We need the bar that ties a toy robot's two feet together at the rear axle line, 200,000 a year. Take the bar's middle as datum and measure along it.

Each foot is ABS and has a round socket, 11.06 mm in bore, with its mouth at 63 mm and its floor at 69.9 mm; the bar must stay fast in it without screws. Between the bar and each socket a dummy wheel must spin freely and stay captive. Its hub fills the space from 57.1 to 62.9 mm, and its bore widens over that length from 11.12 to 11.24 mm. The raised ring on the wheel's face leaves 26 mm across for the bar.

When one foot is held and the other drives, the bar sees up to 1 N m of bending, in any plane. It is in full view and gets indoor play and drops.

The bar has to be stiff in every plane, look solid and carry two wheels without extra pieces. I mould it in ABS, which cements well into the feet.

A solid 13 mm rod would sink and cool slowly, so the middle is a cross about 13 mm over its arms, which are about 3 mm thick. It comes out of a plain two-part tool lying down. At 1 N m the cross sees 1,000 / 78 mm³ = 13 MPa in its weaker plane, well within ABS.

Each end is an 11 mm journal from 57 to 69.6 mm. The first 6 mm carries the wheel and the last 6.6 mm sits in the socket, 0.3 mm short of its floor. The narrow end of the wheel's bore clears the journal by 11.12 - 11 = 0.12 mm, and the hub has 0.1 mm to spare at each face, so the wheel spins freely. A 13.4 mm collar at 57 mm keeps the wheel in. Side cores hollow the journals to about 7 mm, which leaves walls near 2 mm, and a 0.6 mm chamfer leads each end in.

The model, in OpenSCAD:

```openscad
// Crossbar. Along X; it is moulded lying, with a side core in each end.

$fn = 96;

SIDES = [1, -1];  // right, left
CROSSBAR_D = 13.0;
CROSSBAR_END_D = 11.0;
CROSSBAR_SHOULDER = 57.0;
CROSSBAR_END = 69.6;

r = CROSSBAR_D / 2;
end = CROSSBAR_END_D / 2;

// Where the arms of the cross meet, and the ends of its arms, in Y and Z.
root = [1.55, 1.6];
tip = r + 0.15;
flange = [r - 0.05, 1.5];
web = [1.4, r - 0.1];

module rounded(radius) {
    offset(r = radius) offset(delta = -radius) children();
}

// The arms along Y, with a sharp parting edge at each tip.
module flanges() {
    hull() {
        rounded(0.8)
            polygon([
                [tip, 0], flange, root,
                [-root.x, root.y], [-flange.x, flange.y],
                [-tip, 0], -flange, -root,
                [root.x, -root.y], [flange.x, -flange.y]
            ]);
        polygon([
            [tip, 0], root, [-root.x, root.y],
            [-tip, 0], -root, [root.x, -root.y]
        ]);
    }
}

// The arms along Z.
module webs() {
    hull() {
        rounded(1)
            polygon([
                root, web, [-web.x, web.y], [-root.x, root.y],
                -root, -web, [web.x, -web.y], [root.x, -root.y]
            ]);
        square(2 * root, center = true);
    }
}

// A shoulder and a hollow round end, drawn as radius and distance along the bar.
module bar_end() {
    rotate_extrude()
        polygon([
            [0, CROSSBAR_SHOULDER - 2],
            [r + 0.18, CROSSBAR_SHOULDER - 1.9],
            [r + 0.18, CROSSBAR_SHOULDER],
            [end, CROSSBAR_SHOULDER],
            [end, CROSSBAR_END - 0.6],
            [end - 0.6, CROSSBAR_END],
            [3.6, CROSSBAR_END],
            [3.4, CROSSBAR_SHOULDER],
            [0, CROSSBAR_SHOULDER]
        ]);
}

union() {
    rotate([90, 0, 90])
        linear_extrude(height = 2 * (CROSSBAR_SHOULDER - 1), center = true)
            union() {
                flanges();
                webs();
            }
    for (side = SIDES)
        rotate([0, side * 90, 0])
            bar_end();
}
```
